- Flat link on the side of a crawler's deck. It gives a hand-set camera mast its fixed angles and holds one end of the carrying handle.
- From the mast's pivot, aft and up: M4 bosses at (18, 7), (66, 11) and (117, 11), their faces all in one plane.
- The pivot's own boss, 23 across, stands 2.4 out from that plane.
- The mast's bar swings 4 out from the plane and passes over the first boss. Its sprung pin, 5 across, is 24 from the pivot.
- Angles wanted: 49 degrees back, then forward in steps of 22, six in all.
- Loads: a 20 N knock at the mast's top, 305 up; 152 N from the handle at the last boss.
- 300 a year, for both sides, in water. One part serves both. Only the left bar has the pin; the right link is held at the last two bosses alone.

The bar leaves 4 mm, so a sheet of 3.42 gives the pin the most to bite on and still clears the bar by 0.6. A 20 N knock becomes 20 x 305 / 24 = 254 N at the pin, about 15 MPa of bearing pressure. 316 takes that without the holes wearing oval, and it needs no coating to scrape off.

The outline is laser cut. A quadrant of 29.5 radius leaves 3 mm outside the pin's holes, and a cut-out of 12.6 clears the pivot's boss by 1.1. From there a band 15 high runs back along the bosses. The six holes are drilled in a jig at 5.1, as the pin's play is multiplied nearly thirteen times at the camera.

At the first boss the hole is countersunk, since any raised head would catch the bar. The other two are plain. On the right the same link lies with its countersink against the boss, so the first screw is left out there; no pin loads that link, and two screws hold it.

The model, in build123d:

```python
"""Index link, drawn as the left one.

x runs aft and y up from the floor under the drive axle, so the mast's pivot lies at MAST_PIVOT; z runs outward from the plane of the bosses' faces.
"""

import math
from build123d import *

CLEAR = {2: 2.3, 2.5: 2.8, 3: 3.4, 4: 4.5, 5: 5.5, 6: 6.6, 8: 9}
SINK = 2.24  # ISO 10642 head over thread
CROSS_HEAD = {4: (9.4, 8.4), 5: (10.4, 9.3)}  # ISO 7046: the countersink's diameter and the head's
DECK_SPOTS = [(-29, 210), (19, 214), (70, 214)]
MAST_PIVOT = (-47, 203)
MAST_LEAN = 27
BAR_T = 3.42
INDEX_R = 24
INDEX_STEP = 22
INDEX_PIN = 5
LINK_Z0, LINK_Z1, LINK_GUSSET = 208, 223, (-28, 203.5, -21)
SUB = Mode.SUBTRACT


def polar(r, angle, at=(0, 0)):
    return at[0] + r * math.cos(math.radians(angle)), at[1] + r * math.sin(math.radians(angle))


def up(z):
    return Pos(0, 0, z)


def turned(*points):
    """Half a section through (radius, z), to be revolved about Z."""
    return Plane.XZ * Face(Wire.make_polygon([Vector(r, z) for r, z in points]))


def outline(*corners):
    """A polygon through (x, y), or (x, y, radius) where a corner is rounded."""
    with BuildSketch(mode=Mode.PRIVATE) as sketch:
        Polygon(*[c[:2] for c in corners], align=None)
        for x, y, r in (c for c in corners if len(c) > 2):
            fillet(sketch.vertices().sort_by_distance((x, y, 0))[0], r)
    face = sketch.face()
    return face if face.normal_at().Z > 0 else -face


def between(face, z0, z1, place=Location(), mode=Mode.ADD):
    """Extrudes a flat outline from z0 to z1 of a place."""
    return extrude(place * up(z0) * face, amount=z1 - z0, dir=Plane(place).z_dir, mode=mode)


def drill(places, *points):
    add([place * Solid.revolve(turned(*points), 360, Axis.Z) for place in places], mode=SUB)


def hole(places, d, depth):
    drill(places, (0, 0), (d / 2, 0), (d / 2, -depth), (0, -depth))


def sunk(places, m, depth, cross=False):
    """A clearance hole, countersunk for ISO 10642, or for the cross-recessed ISO 7046."""
    d = CROSS_HEAD[m][0] if cross else SINK * m
    drill(places, (0, 0), (d / 2, 0), (CLEAR[m] / 2, (CLEAR[m] - d) / 2), (CLEAR[m] / 2, -depth), (0, -depth))


def at(points, z=0, place=Location()):
    return [place * Pos(x, y, z) for x, y in points]


INDEX_HOLES = [polar(INDEX_R, 90 - MAST_LEAN + k * INDEX_STEP, MAST_PIVOT) for k in range(-1, 5)]  # the two foremost serve when the lift arch and its rails are off the deck


def link_flat():
    """The link on the deck with the mast's quadrant: x runs aft, y up."""
    (heel, low, toe), end = LINK_GUSSET, DECK_SPOTS[2][0] + 7
    with BuildSketch() as flat:
        with Locations(MAST_PIVOT):
            Circle(INDEX_R + 5.5)
        with Locations((0, LINK_Z0)):
            Rectangle(300, 100, align=(Align.CENTER, Align.MAX), mode=SUB)
        add(outline((MAST_PIVOT[0], low), (heel, low, 2), (toe, LINK_Z0, 2), (end, LINK_Z0, 2), (end, LINK_Z1, 2), (MAST_PIVOT[0], LINK_Z1)))
        with Locations(MAST_PIVOT):
            Circle(12.6, mode=SUB)
    return flat.face()


with BuildPart() as link:
    between(link_flat(), 0, BAR_T)
    hole(at(INDEX_HOLES, BAR_T), INDEX_PIN + 0.1, BAR_T)
    sunk(at(DECK_SPOTS[:1], BAR_T), 4, BAR_T)  # behind the bar
    hole(at(DECK_SPOTS[1:], BAR_T), CLEAR[4], BAR_T)

result = link.part
```
